An absolute encoder reads a glass disc and a ring magnet at the tail of a motor shaft. This part holds both on the shaft.

Datum: the plane where the shaft's taper measures 10 mm; distances run rearwards.

- Shaft: taper 1:10, ending at 8, with an M3 thread in its end. An M3 x 10 screw with a spring washer, 5.6 across and 4 high in all, draws the part on. A 17 mm shoulder stands at -0.5.
- Code disc: 26 outside, 14 inside, 1 thick. It is centred under a microscope while its glue sets.
- Magnet: 12 outside, 7 inside, 2 thick, two poles across.
- Both end faces lie at 16, which is 2.5 from the sensor board.
- Room: 45 across.
- Up to 3,000 rpm and about 100 °C.
- 3,000 a year.

Reading accuracy depends on true running, so bore and disc seat are turned in one clamping. The material is 6061 aluminium: steel round the magnet would short its field before it reached the board.

The tapered bore starts at 10 mm and is 8.5 deep, half a millimetre more than the shaft. The taper therefore seats before anything touches bottom, and it centres and grips at once. The screw pulls on a 2.5 mm web.

Its head sits in a 6.5 mm bore and ends at 15, below the magnet's face, and it can be reached through the magnet. The magnet lies in a 12.1 mm pocket, 2 deep.

A 27 mm flange, 2 thick, supports the whole glass disc at 15. The collar inside the disc is 13.9 across, which leaves 0.1 of play for shifting the disc under the microscope. Between magnet and disc 0.9 mm of wall remains, enough because it only locates them.

The model, in OpenSCAD:

```openscad
// Encoder hub.

$fn = 96;

LEAD_IN = 0.5;
CLEARANCE_3 = 3.4;
STUB_D = 10;
STUB_L = 8;
// the taper centres the hub and grips it; room to draw it on
STUB_TAPER = 1 / 10;
HUB_DRAW = 0.5;
HUB_L = 16;
HUB_FLANGE_Z = 15;
HUB_WEB_Z = 11;
// the track is centred on the hub under a microscope while the glue sets
CODE_DISC = [14, 26, 1];
TURN_MAGNET = [7, 12, 2];

HUB_D = 16;
HUB_CHAMFER = 0.3;
HUB_RECESS_D = 6.5;

flange_r = (CODE_DISC[1] + 1) / 2;
disc_seat_r = (CODE_DISC[0] - 0.1) / 2;
magnet_r = (TURN_MAGNET[1] + 0.1) / 2;
magnet_z = HUB_L - TURN_MAGNET[2];
taper_l = STUB_L + HUB_DRAW;
taper_angle = atan(STUB_TAPER / 2);

HUB_OUTSIDE = [
    [HUB_D / 2 - HUB_CHAMFER, 0],
    [HUB_D / 2, HUB_CHAMFER],
    [HUB_D / 2, HUB_FLANGE_Z - 2],
    [flange_r - HUB_CHAMFER, HUB_FLANGE_Z - 2],
    [flange_r, HUB_FLANGE_Z - 2 + HUB_CHAMFER],
    [flange_r, HUB_FLANGE_Z - HUB_CHAMFER],
    [flange_r - HUB_CHAMFER, HUB_FLANGE_Z],
    [disc_seat_r, HUB_FLANGE_Z],
    [disc_seat_r, HUB_L]
];

// from the magnet's pocket down to the mouth of the taper
HUB_BORE = [
    [magnet_r, HUB_L],
    [magnet_r, magnet_z],
    [HUB_RECESS_D / 2, magnet_z],
    [HUB_RECESS_D / 2, HUB_WEB_Z],
    [CLEARANCE_3 / 2, HUB_WEB_Z],
    [CLEARANCE_3 / 2, taper_l],
    [(STUB_D - taper_l * STUB_TAPER) / 2, taper_l],
    [STUB_D / 2 - LEAD_IN * sin(taper_angle), LEAD_IN * cos(taper_angle)],
    [STUB_D / 2 + LEAD_IN, 0]
];

module hub() {
    rotate_extrude()
        polygon(concat(HUB_OUTSIDE, HUB_BORE));
}

hub();
```
